Limit switches on a robot's upper arm have to sense how far the forearm has turned beneath them. Two trip blocks, each 8 mm high, 20 mm wide and 76 mm long, must turn with the forearm, centred 122 mm from the elbow axis at 241 and 280 degrees from the forearm's own line. The forearm's flat steel top ends in a half circle of only 105 mm radius there. A cable guide sweeps through that top out to 96 mm radius. The switches' rollers press down lightly; when free, they hang 4 mm below the top of the blocks. A bumper under the upper arm begins 179 mm from the axis. The elbow turns through 270 degrees. Twelve are needed a year.

The trip blocks lie beyond the forearm's edge, so something flat has to carry them out there. I use a ring of 5 mm S235, laser-cut to 295 mm outside and 200 mm inside. The bore leaves 4 mm to the sweeping cable guide. The rim reaches at least 10 mm past the blocks, which gives room for their welds, and stays 31 mm inside the bumper.

Three M5 screws hold it, at 125 mm radius and at 0 and 40 degrees to either side of the forearm's line, where there is steel beneath. The rest of the ring overhangs, which is acceptable because only a switch's spring presses on it. The screws are countersunk for a reason: a free roller passes 4 mm above the ring, and a normal M5 head is 5 mm high, so it would knock the roller up by 1 mm at every pass, half of the 2 mm that trips the switch.

The model, in OpenSCAD:

```openscad
// Cam ring.

$fn = 360;

CLEAR = 5.5;  // clearance hole for M5
SUNK_HEAD = 2.24;  // ISO 10642 head, in diameters
CAM_RING_D = 295;
CAM_RING_BORE = 200;
CAM_RING_T = 5;
CAM_RING_SCREW_D = 5;
CAM_RING_SCREW_R = 125;
CAM_RING_SCREWS = [-40, 0, 40];  // angles
eps = 0.01;

// Cutter for a 90 degree countersunk through hole, its head flush with z = depth.
module countersunk(d, depth) {
    head_r = SUNK_HEAD * d / 2;
    translate([0, 0, -eps])
        cylinder(d = CLEAR, h = depth + 2 * eps);
    translate([0, 0, depth - head_r])
        cylinder(r1 = 0, r2 = head_r + eps, h = head_r + eps);
}

module sleeve(d, bore, length) {
    linear_extrude(length)
        difference() {
            circle(d = d);
            circle(d = bore);
        }
}

difference() {
    sleeve(CAM_RING_D, CAM_RING_BORE, CAM_RING_T);
    for (a = CAM_RING_SCREWS)
        rotate([0, 0, a])
            translate([CAM_RING_SCREW_R, 0, 0])
                countersunk(CAM_RING_SCREW_D, CAM_RING_T);
}
```
